- Job: spread the force of the screws that clamp a strain wave gear's flexible cup to the output flange of a robot joint.
- The cup's boss is 32 mm across and 4.3 mm thick, with a 16 mm bore.
- Eight M5 cap screws, heads 8.5 mm across, pass through it on a 24 mm pitch circle.
- The flange's 16 mm pilot comes through the boss and stands 1.5 mm out of it.
- Peak torque through the joint: 107 N m, both ways.
- Room: 48 mm across inside the cup, and 17 mm from the boss to the wave generator, screw heads included.
- Greased, -20 to 40 °C. 36 needed a year.

The screws sit 24 × sin 22.5° = 9.2 mm apart. Ordinary M5 washers are 10 mm across and would overlap, so one ring serves all eight.

The torque puts 107 / 0.012 / 8 = 1.1 kN of shear on each screw's place. Friction has to carry it, so the clamping must be even round the boss.

- The outside is 32 mm, like the boss, so the ring backs the whole clamped face.
- The bore is 16.2 mm and slips over the end of the pilot, which centres it.
- The holes are 5.5 mm, so the pilot and not the screws sets the position.
- At 2 mm thick, with 5 mm heads behind it, 10 mm stays free before the wave generator.

It is turned and parted off in stainless 304, then drilled in a jig. The steel needs no coating that could settle under the heads.

The part in build123d (millimetres):

```python
"""Flexspline washer. z = 0 is the output flange's outer face; the washer meets the cup's boss at z = -31.3 and the screw heads at z = -33.3."""

from math import cos, radians, sin
from build123d import *

CLEAR = {2: 2.4, 3: 3.4, 4: 4.5, 5: 5.5, 6: 6.6, 8: 9.0, 10: 11.0}
EDGE = 0.5  # lead-in on turned corners
FLEX_Z = -27
FLEX_BOSS_D = 32
FLEX_BOSS_T = 4.3
FLEX_BORE = 16
FLEX_PCD = 24
WASHER_T = 2


def polar(r, angle, x=0, y=0):
    return x + r * cos(radians(angle)), y + r * sin(radians(angle))


def ring_of(pcd, count, start=0):
    return [polar(pcd / 2, start + 360 * k / count) for k in range(count)]


def broken(points, edge=EDGE):
    """A turned profile (r, z) with a lead-in on each square outside corner."""
    sides = list(zip(points[-1:] + points[:-1], points, points[1:] + points[:1]))
    sense = sum(a[0] * b[1] - a[1] * b[0] for a, b, _ in sides)
    out = []
    for a, b, c in sides:
        u, v = Vector(b) - Vector(a), Vector(c) - Vector(b)
        if b[0] and abs(u.dot(v)) < 1e-6 and u.cross(v).Z * sense > 0:
            size = min(edge, round(0.3 * min(u.length, v.length), 1))
            out += [tuple(Vector(b) - u.normalized() * size)[:2], tuple(Vector(b) + v.normalized() * size)[:2]] if size else [b]
        else:
            out.append(b)
    return out


def section(points):
    """Half the section of a round piece, from its points (r, z)."""
    with BuildSketch(Plane.XZ) as half:
        with BuildLine():
            Polyline(*points, close=True)
        make_face()
    return half.sketch


def band(bore, outside, low, high):
    return [(bore / 2, low), (outside / 2, low), (outside / 2, high), (bore / 2, high)]


def facing(point, way):
    """A place on a face that looks along way."""
    return Plane(point, z_dir=way).location


def under(z, points):
    return [facing((x, y, z), (0, 0, -1)) for x, y in points]


def sink(places, profile):
    with BuildPart(mode=Mode.PRIVATE) as cutter:
        revolve(section(profile), Axis.Z)
    with Locations(*places):
        add(cutter.part, mode=Mode.SUBTRACT)


def drilled(places, d, depth, above=0):
    sink(places, band(0, d, -depth, above))


FLEX_HOLES = ring_of(FLEX_PCD, 8)
WASHER_Z = FLEX_Z - FLEX_BOSS_T - WASHER_T
FLEX_WASHER = broken(band(FLEX_BORE + 0.2, FLEX_BOSS_D, WASHER_Z, WASHER_Z + WASHER_T), 0.3)

with BuildPart() as washer:
    revolve(section(FLEX_WASHER), Axis.Z)
    drilled(under(WASHER_Z, FLEX_HOLES), CLEAR[5], WASHER_T)

result = washer.part
```
